A carriage runs along the front of a boom, and its cable chain lies behind the boom. An arm has to reach over and pull the chain along.

Datum: the carriage plate's rear face, at the height of the chain's underside. x runs along the boom, y to the rear.

- Carriage plate: M8 threads at x ±22, 70 and 105 below the datum.
- Chain end: stands on the arm, with two M6 screws at x 35, y 354 and 394, and nuts beneath.
- A roller block stands behind the plate from x 50 onward, up to y 110; its top is 48 below the datum. The boom's top is 168 below.
- Load: about 100 N from chain and cables, downward or along the boom.
- Flux dust, indoor hall.
- 10 a year.

The arm needs reach more than strength. One strip of 8 mm 5052 sheet, laser cut and bent once, gives an upright on the carriage and a flat arm 414 mm long over the boom. This alloy takes the bend, with an inside radius of 12 mm.

At the bend, 100 N at 374 mm makes 37 N m. Over 80 × 8² / 6 that is about 44 MPa. A pull along the boom bends the arm across its 80 mm width, where it is far stiffer. The upright is twisted by the same 37 N m, which makes about 23 MPa in shear; 5052 bears that too.

The strip's edge lies at x 40, so the upright passes the roller block with 10 mm to spare. The chain's screws are off to that side, at x 35, too near the edge. Past the block, a tab therefore widens the arm's end to x 65.

Four M8 screws, in two rows 35 mm apart, hold the upright.

The part in CadQuery (millimetres):

```python
"""Inner chain driver. Reaches from the plate's back over the boom to the chain."""

import cadquery as cq

CLEAR = {3: 3.4, 4: 4.5, 5: 5.5, 6: 6.6, 8: 9, 10: 11, 12: 13.5, 16: 17.5, 20: 22}  # ISO 273, medium

PLATE_T = 25
PLATE_Y = -135
CHAIN_X = (220, 176)
CHAIN_Y = (264, 156)
CHAIN_SCREWS = [(-100, -20), (-100, 20)]
DRIVER_X, DRIVER_W, DRIVER_T = 85, 80, 8
DRIVER_SCREWS = [(x, z) for x in (-22, 22) for z in (-105, -70)]
BEND_R = 12

k = 0

reach, x = CHAIN_Y[k] - PLATE_Y - PLATE_T, CHAIN_X[k] - DRIVER_X

# The bent sheet
part = (
    cq.Workplane("YZ")
    .polyline([
        (reach + 40, 0),
        (0, 0),
        (0, -122),
        (DRIVER_T, -122),
        (DRIVER_T, -DRIVER_T),
        (reach + 40, -DRIVER_T),
    ])
    .close()
    .extrude(DRIVER_W / 2, both=True)
    .edges(cq.selectors.NearestToPointSelector((0, DRIVER_T, -DRIVER_T)))
    .fillet(BEND_R)
    .edges(cq.selectors.NearestToPointSelector((0, 0, 0)))
    .fillet(BEND_R + DRIVER_T)
)

# The wider end under the chain
end = (
    cq.Workplane("XY", origin=(x + CHAIN_SCREWS[0][0], reach, -DRIVER_T))
    .rect(60, 80)
    .extrude(DRIVER_T)
)
part = part.union(end)

# Screw holes to the driver's plate and to the chain
part = (
    part.copyWorkplane(cq.Workplane("XZ"))
    .pushPoints(DRIVER_SCREWS)
    .circle(CLEAR[8] / 2)
    .cutBlind(-DRIVER_T)
    .copyWorkplane(cq.Workplane("XY", origin=(x, reach, 0)))
    .pushPoints(CHAIN_SCREWS)
    .circle(CLEAR[6] / 2)
    .cutBlind(-DRIVER_T)
)

result = part
```
